One sliding catch holds the 0.42 kg dust bin in the back of a robot vacuum, snaps in by itself when the bin is pushed home, and lets go under a thumb; allow 20 N for a knock. With y rearward from the bin's rear wall and z up from the underside of the robot's shell, it slides vertically in a guide that narrows from 26.6 mm at the wall to 26.4 mm at its end, y = 9, and catches in a slot through the 2 mm shell, 18 mm wide from y = 0.2 to 6. The thumb reaches it through an opening 20.8 mm wide, z −20.8 to −5, in an outer skin that ends at y = 12; a 5.5 mm compression spring at y = 4.6 stands on a shelf at z = −39.2 and should be 13.2 mm long at rest. The yearly number is 100,000.

It slides dry in plastic thousands of times, so it is moulded in acetal.

The body is a hollow box, 26 mm wide and 25.4 high, with 1.6 mm side walls and a 1.8 mm back. Its length keeps it from tilting in the guide. The underside lies at z −26, which gives the spring its 13.2 mm.

The barb is 16 mm wide and rises 1.7 mm into the shell. Its rear face is upright at y = 6 and holds the bin; 20 N on 16 × 1.7 mm is 0.7 MPa. Its front is a ramp, so pushing the bin in presses the latch down.

Two ribs on the back stand in the thumb opening and end 0.1 to 0.4 mm inside the curved outer skin. They give grip and also set the travel: the upper one meets the opening's top at rest, the lower one its sill after 2.8 mm. The barb is then 1.1 mm clear of the shell.

The part in build123d (millimetres):

```python
"""Bin latch. A thumb presses it down; the barb's ramp faces the way the bin goes in.

Here y counts from the robot's axis and z from the floor: the bin's rear wall is at y = 148, the shell's underside at z = 64."""

from build123d import *

R = 160
DRAFT = 1
SMALL_COVE = 0.8
Z_DECK = 66
BIN_REAR = 148
Z_BIN_TOP = 63.6
LATCH_HALF, LATCH_Y, LATCH_Z, LATCH_TRAVEL, LATCH_WINDOW = 13, (BIN_REAR + 0.15, 154, 156.9), 38, 2.8, (10.4, 43.2, 59)
BARB_LENGTH = 4.4


def rect(x0, x1, y0, y1, r=0):
    with BuildSketch() as sketch:
        with Locations(((x0 + x1) / 2, (y0 + y1) / 2)):
            RectangleRounded(abs(x1 - x0), abs(y1 - y0), r) if r else Rectangle(abs(x1 - x0), abs(y1 - y0))
    return sketch.sketch


def poly(*corners, r=0):
    with BuildSketch() as sketch:
        with BuildLine():
            Polyline(*corners, close=True)
        make_face()
        if r:
            fillet(sketch.vertices(), r)
    return sketch.sketch


def drafted(sketch, z0, z1, draft=DRAFT, on=Plane.XY):
    """Solids that have the sketch's size at z0 and narrow by the draft toward z1."""
    rise, solids = Vector(0, 0, abs(z1 - z0)), []
    for face in sketch.faces():
        face = face if face.normal_at().Z > 0 else -face
        solid = Solid.extrude_taper(face, rise, draft) if draft else Solid.extrude(face, rise)
        if (solid.center().Z > 0) != (z1 > z0):
            solid = solid.mirror(Plane.XY)
        solids.append(solid.moved(on.location * Pos(0, 0, z0)))
    return solids


def pad(sketch, z0, z1, draft=DRAFT, on=Plane.XY):
    add(drafted(sketch, z0, z1, draft, on))


def pocket(sketch, z0, z1, draft=DRAFT, on=Plane.XY):
    add(drafted(sketch, z0, z1, draft, on), mode=Mode.SUBTRACT)


SIDE = Plane.YZ                                                    # sketches in (y, z), depths along +x
FACE = Plane((0, 0, 0), x_dir=(1, 0, 0), z_dir=(0, -1, 0))         # sketches in (x, z), depths toward the front

front, catch, back = LATCH_Y
half, sill, head = LATCH_WINDOW
top = Z_BIN_TOP - 0.2
with BuildPart() as latch:
    pad(rect(-LATCH_HALF, LATCH_HALF, LATCH_Z, top, 1), -catch, -back, 0, FACE)
    fillet(latch.faces().sort_by(Axis.Y)[-1].edges(), SMALL_COVE)
    pad(rect(-LATCH_HALF, LATCH_HALF, LATCH_Z, top, 1), -catch, -front, DRAFT, FACE)
    pocket(rect(1.6 - LATCH_HALF, LATCH_HALF - 1.6, LATCH_Z + 1.6, top - 1.6, 0.5), -front, 1.8 - back, DRAFT, FACE)
    pad(poly((catch - BARB_LENGTH, top - 0.5), (catch, top - 0.5), (catch, Z_DECK - 0.3), (catch - 0.6, Z_DECK - 0.3)), -8, 8, 0, SIDE)
    for z0, z1 in ((sill + LATCH_TRAVEL, sill + LATCH_TRAVEL + 2.2), (head - 2.2, head)):
        pad(rect(0.4 - half, half - 0.4, z0, z1, 1.05), -back, 0.4 - R, 0, FACE)

result = latch.part
```
